- Sets the distance between the inner rings of two angular contact bearings on a winding spindle, and so their preload.
- Bearings: 25 bore, 47 outside, 12 wide, mounted back to back as a matched pair. Each inner ring has a flat face from 26.2 to about 32 across.
- Datum: the upper bearing's inner face. The lower bearing's inner face is nominally 92 away. The true distance is set by two shoulders in the housing and is measured on each one.
- The spindle is 25.004 at the bearing seats, which the part must pass, and 24.5 between them.
- The housing bore round it is 42.
- A lock nut clamps rings and part together; all turn at up to 1000 rpm.
- Greased, sealed space. 80 a year.

Length decides everything here. A matched pair has its own preload built in, and gets it only if the inner rings stand as far apart as the housing's shoulders. So the sleeve, nominally 92 mm long, is turned from C45 tube 0.2 mm over length, and its ends are then ground to the distance measured on its own housing.

The 25.2 mm bore slips over the 25.004 mm seats without locating on them; the clamped end faces do the work.

The outside is 31 mm. With 0.5 mm chamfers, each end bears from 26.2 to 30 mm across, entirely on the inner ring's flat. It leaves 5.5 mm all round to the housing. Thicker walls would add inertia to a spindle that reverses constantly.

The part in OpenSCAD (millimetres):

```openscad
// Spindle spacer. Its lower end is z = 0; the brief's datum, the upper bearing's inner face, is z = 92.

$fn = 96;

CARTRIDGE_L = 125;
NOSE_BEARING_Z = -9;
ANGULAR_BORE = 25; // bore
ANGULAR_B = 12; // width
LEAD_IN = 0.5; // chamfer on seats, spigots and turned edges

// A sleeve along z from 0, with the chamfer edge on all its corners.
module sleeve(d, length, hole, edge) {
    wall = (d - hole) / 2;
    rotate_extrude()
        translate([hole / 2, 0])
            hull() {
                translate([edge, 0]) square([wall - 2 * edge, length]);
                translate([0, edge]) square([wall, length - 2 * edge]);
            }
}

sleeve(
    d = 31,
    length = CARTRIDGE_L + NOSE_BEARING_Z - 2 * ANGULAR_B,
    hole = ANGULAR_BORE + 0.2,
    edge = LEAD_IN
);
```
